Design the clip that holds a toy robot's rear cover onto its two decks. A child pulls the cover off and pushes it back by hand, many times, so it must hold in a fight and still need no tool. Each robot has two, 20,000 a year in all.

Datum: the cover's inner face, at mid-height, in mm.
- The cover is 2.5 thick. For each clip it has two upright slots, 5 long, 9.25 above and below the datum. Two pairs of ribs narrow each from 4.1 to 3.8.
- The decks are 2.5 thick, with middle planes 16.25 above and below. Their rear edges touch the cover, and each has a slot 4.1 wide running 5 forward.
- The clip stays with the cover when it comes off.
- Room: 20 forward, and 28 above and below.
- Dry indoor use.

The clip has to grip two things: the cover for good, the decks only until someone pulls. Both slots suit a 4 mm sheet, so it is a laser-cut plywood strip, 45 mm high and 10 mm deep.

On the cover's side, two tabs 5 mm wide and 2.5 mm long press into the ribbed slots. On the other side, two laps 5 mm deep and 2.6 mm wide slide over the decks. The other 5 mm of the clip's depth fills the decks' own slots, so the cover comes to rest against their edges.

Each lap has one pair of crush ribs, 2.3 mm apart and 2.5 mm from its bottom. They pinch the deck only over the last part of the push, so the cover starts easily. About 5 mm of wood remains outside each lap. How the grip lasts over many removals has to be tested.

The tabs are also fixed in the cover's slots with wood glue, because by the ribs alone the cover's grip isn't surely the stronger: eight ribs hold the tabs along 2.5 mm each, 20 mm in all, and four hold the decks along 4 mm each, 16 mm, all with the same 0.2 mm of squeeze. A sheet 0.1 mm off can reverse that and leave the clip in the decks. The ribs hold the clip while the glue sets. Any glue that oozes out is wiped off while wet: the decks' edges meet the cover only about 3 mm from the slots, and glue that ran there would keep them off it.

CAD program (build123d, mm):

```python
"""Rear clip. Origin in the middle of the edge that lies on the cover; x runs up, y forward, z through the sheet."""

from build123d import *

THIN = 2.5                  # birch modelling ply: the cover and the decks
THICK = 4                   # the clip's own sheet
PLAY = 0.1                  # slots are this much over their sheet
GRIP = 0.2                  # and the gap between their crush ribs this much under it
RIB_R = 1.5
RIB_AT = 2.5
LEAD_IN = 0.4               # on the corners of tabs and at the mouths of laps
DECK_GAP = 30
CLIP_L, CLIP_H, CLIP_LAP = 45, 10, 5
CLIP_TAB, CLIP_TAB_PITCH = 5, 18.5


def rounded_outline(*corners):
    """A closed outline through (x, y) or (x, y, radius)."""
    with BuildSketch(mode=Mode.PRIVATE) as outline:
        with BuildLine():
            Polyline(*(c[:2] for c in corners), close=True)
        make_face()
        for x, y, radius in (c for c in corners if len(c) == 3):
            fillet(outline.vertices().sort_by_distance((x, y, 0))[0], radius)
    face = outline.face()
    return face if face.normal_at().Z > 0 else -face


def tab(width, length):
    """A tab that stands on the origin and points along +y, with its lead-in."""
    w = width / 2
    return rounded_outline((-w, 0), (w, 0), (w, length - LEAD_IN), (w - LEAD_IN, length),
                           (LEAD_IN - w, length), (-w, length - LEAD_IN))


def rib_gap(sheet):
    """From centre to centre of two crush ribs that face each other across a sheet."""
    return sheet - GRIP + 2 * RIB_R


def lap(sheet, depth, ribbed=False):
    """A cross-lap slot for a sheet, from its mouth at the origin along +y. One of two mating laps is ribbed."""
    w = (sheet + PLAY) / 2
    with BuildSketch(mode=Mode.PRIVATE) as opening:
        add(rounded_outline((-w - LEAD_IN, 0), (w + LEAD_IN, 0), (w, LEAD_IN), (w, depth), (-w, depth), (-w, LEAD_IN)))
        if ribbed:
            with Locations((0, depth - RIB_AT)), GridLocations(rib_gap(sheet), 0, 2, 1):
                Circle(RIB_R, mode=Mode.SUBTRACT)
    return opening.face()


with BuildPart() as clip:
    with BuildSketch():
        Rectangle(CLIP_L, CLIP_H, align=(Align.CENTER, Align.MIN))
        with GridLocations(CLIP_TAB_PITCH, 0, 2, 1):                            # glued into the cover's slots
            add(tab(CLIP_TAB, THIN), rotation=180)
        with Locations((0, CLIP_H)), GridLocations(DECK_GAP + THIN, 0, 2, 1):
            add(lap(THIN, CLIP_H - CLIP_LAP, ribbed=True), rotation=180, mode=Mode.SUBTRACT)
    extrude(amount=THICK)

result = clip.part
```
